- The sheet on the underside of a removable table leaf.
- The leaf is 500 along the table, 950 across and 30 thick. Its core and solid edge strips are already levelled flush. The upper face carries 0.6 mm oak veneer, grain along the table.
- The two 500 mm edges have a full 15 mm radius; the two seam edges are eased by 1 mm.
- Datum: the leaf's centre. Latch screws need 2.8 mm pilots at x = ±230, y = ±405. Two 6 mm pegs go in at (-224.8, -426.7) and (224.8, 426.7).
- The leaf may spend months in a cupboard and must still lie flat beside its neighbours.
- 1,000 a year; spills can creep underneath.

Flatness decides this one. A veneer on one face only would pull the leaf hollow as it dries, so the underside gets the same: oak, 0.6 mm, grain along the table. It also bridges the glue lines between core and edge strips.

The sheet is spliced, cut oversize and pressed on together with the upper one. It is trimmed and shaped with the whole panel, so its edges follow the panel's own. At the rounded rims it runs out to a feather, starting 10.8 mm inside the rim on the glued side and ending 15 inside on the outer side. At the seams it takes its share of the 1 mm easing.

Four 2.8 mm pilots and two 6 mm peg holes go right through. They are bored in a jig after pressing, so they line up with the holes in the wood above. Lacquer then seals the face.

CAD program (CadQuery, mm):

```python
"""Leaf backing, as it lies in the table: x and y from the leaf's centre, z up from the leaf's underside."""

from math import cos, radians, sin
import cadquery as cq

WIDTH = 950
TOP_T = 30
LEAF_L = 500
VENEER_T = 0.6
ARRIS = 1  # the chamfer along each seam
LATCH_Y, LATCH_SPAN, LATCH_OPEN = 405, 40, 120
HOOK_W = 14
HANDLE_ANGLE = 110
LATCH_STOP_D, LATCH_STOP_X = 6, 20  # the peg that the open handle rests against
PILOT = {4: 2.8, 5: 3.5}

PILOT_X = LEAF_L / 2 - LATCH_SPAN / 2
LATCH_PILOTS = [(x, y) for x in (-PILOT_X, PILOT_X) for y in (-LATCH_Y, LATCH_Y)]

# The latch is seen from below, so its turn is mirrored in x
turn = radians(LATCH_OPEN + HANDLE_ANGLE)
stop_side = (HOOK_W + LATCH_STOP_D) / 2
stop_x = -PILOT_X - (LATCH_STOP_X * cos(turn) - stop_side * sin(turn))
stop_y = -LATCH_Y + LATCH_STOP_X * sin(turn) + stop_side * cos(turn)
LATCH_STOPS = [(stop_x, stop_y), (-stop_x, -stop_y)]

# A full bullnose on the rim
shaped = (
    cq.Workplane("YZ", origin=(0, 0, TOP_T / 2))
    .slot2D(WIDTH, TOP_T)
    .extrude(LEAF_L / 2, both=True)
)

# The backing layer, between the eased joint edges
low = LEAF_L / 2 - 2 * ARRIS
high = LEAF_L / 2 - ARRIS + VENEER_T
layer = (
    cq.Workplane("XZ")
    .polyline([(-low, -ARRIS), (low, -ARRIS), (high, VENEER_T), (-high, VENEER_T)])
    .close()
    .extrude(WIDTH, both=True)
)

pilots = cq.Workplane("XY").pushPoints(LATCH_PILOTS).circle(PILOT[4] / 2).extrude(VENEER_T)
stops = cq.Workplane("XY").pushPoints(LATCH_STOPS).circle(LATCH_STOP_D / 2).extrude(VENEER_T)

result = shaped.intersect(layer).cut(pilots).cut(stops)
```
